Design the fast shaft of a hollow robot actuator. It turns at up to 6000 rpm and passes 1.44 N m at peak. Positions are from the front bearing's inner side, in mm, positive toward the encoder.

- Bearings 30 × 42 × 7: from −7 to 0 and from 23.5 to 30.5.
- Wave generator: 30 mm bore, from −22 to the front bearing, placed by an M3 set screw at −19 and bonded.
- A rubber seal lip runs on a 30 mm diameter at −28.
- Magnet ring: 33 mm bore, from 6 to 20, bonded.
- Brake hub and code ring: 30 mm bores, from 30.5 to 48, bonded. From 35 on, both have a D-flat 14.5 mm from the axis.
- Inside stands a cable sleeve of 26.2 mm outside diameter, which must not be touched.
- Three per robot, 1,200 a year.

Between a 30 mm bearing and a 26.2 mm sleeve there is little room for a shaft. A 27 mm bore leaves 0.4 mm of air all round the sleeve and a 1.5 mm wall. At the flats 1.0 mm remains, and the peak torque makes only 1,440 / (2 × 638 × 1.0) = 1.1 MPa there. Strength is no problem; roundness and wear are.

So the shaft is turned from 42CrMo4, hardened and ground. A soft surface would be grooved by the seal lip.

The bearing seats are 30.01 mm for a tight fit. The ends are 29.97 mm, so that wave generator and brake hub slide on and stop against the bearings' inner rings. Between the bearings the shaft is 33 mm, which gives both a shoulder, and a 35 mm collar places the magnet ring.

One 6 mm flat takes the set screw. A 13 mm flat at the encoder end keys hub and code ring together, without a screw.

CAD program (CadQuery, mm):

```python
"""Rotor shaft."""

import cadquery as cq

PRESS = 0.01
SLIP = 0.03

# A hollow actuator. z runs from the reducer's output face to the encoder.
cover = 5  # thickness of the output cover
face = 29  # the circular spline's face
shaft_d = 30
shoulder_d = 33
bearing_w = 7
stator_len = 18

SHAFT_WALL = 1.5
FLAT_DEPTH = 0.5
FLAT_LEN = 6
KEY_LEN = 13
RETAINER_T = 2.5
BRAKE_HUB_LEN = 10
CODE_RING_LEN = 5.5

front = face + 8.5  # inner side of the front bearing
stator = front + RETAINER_T + 1.5
rear = stator + stator_len + 1.5  # inner side of the rear bearing
back = rear + bearing_w + 2
shaft_end = back + BRAKE_HUB_LEN + CODE_RING_LEN
cam_screw = face - 10.5
key = shaft_end - KEY_LEN  # from here to its end the shaft has a flat for brake hub and code ring


def flat(d, z, length=FLAT_LEN):
    """A flat on the +y side of a shaft, for a set screw or a D-bore."""
    return cq.Workplane("XY", origin=(0, d / 2 - FLAT_DEPTH, z)).box(
        2 * d, d / 2 + FLAT_DEPTH, length, centered=(True, False, True)
    )


def lathe_part(outer, inner):
    """A turned piece from its outer and inner contour, both in rising z."""
    return (
        cq.Workplane("XZ")
        .polyline([(d / 2, z) for d, z in outer + inner[::-1]])
        .close()
        .revolve(360, (0, 0, 0), (0, 1, 0))
    )


# Bearing seats are tight; wave generator and brake hub slide on from the ends and stop on the inner rings.
start, end = cover + 0.5, shaft_end
loose, tight, way = shaft_d - SLIP, shaft_d + PRESS, shaft_d - 2 * SHAFT_WALL
first, last, collar = front - bearing_w, rear + bearing_w, shoulder_d + 2

outer = [
    (loose - 0.8, start),
    (loose, start + 0.8),
    (loose, first - 1),
    (tight, first),
    (tight, front),
    (shoulder_d, front),
    (shoulder_d, stator),
    (collar, stator),
    (collar, stator + 2),
    (shoulder_d, stator + 2),
    (shoulder_d, rear - 0.3),
    (shoulder_d - 0.6, rear),
    (tight, rear),
    (tight, last),
    (loose, last + 1),
    (loose, end - 0.4),
    (loose - 0.8, end),
]
inner = [(way, start), (way, end)]

result = (
    lathe_part(outer, inner)
    .cut(flat(shaft_d, cam_screw))
    .cut(flat(shaft_d, key + KEY_LEN / 2, KEY_LEN))
)
```
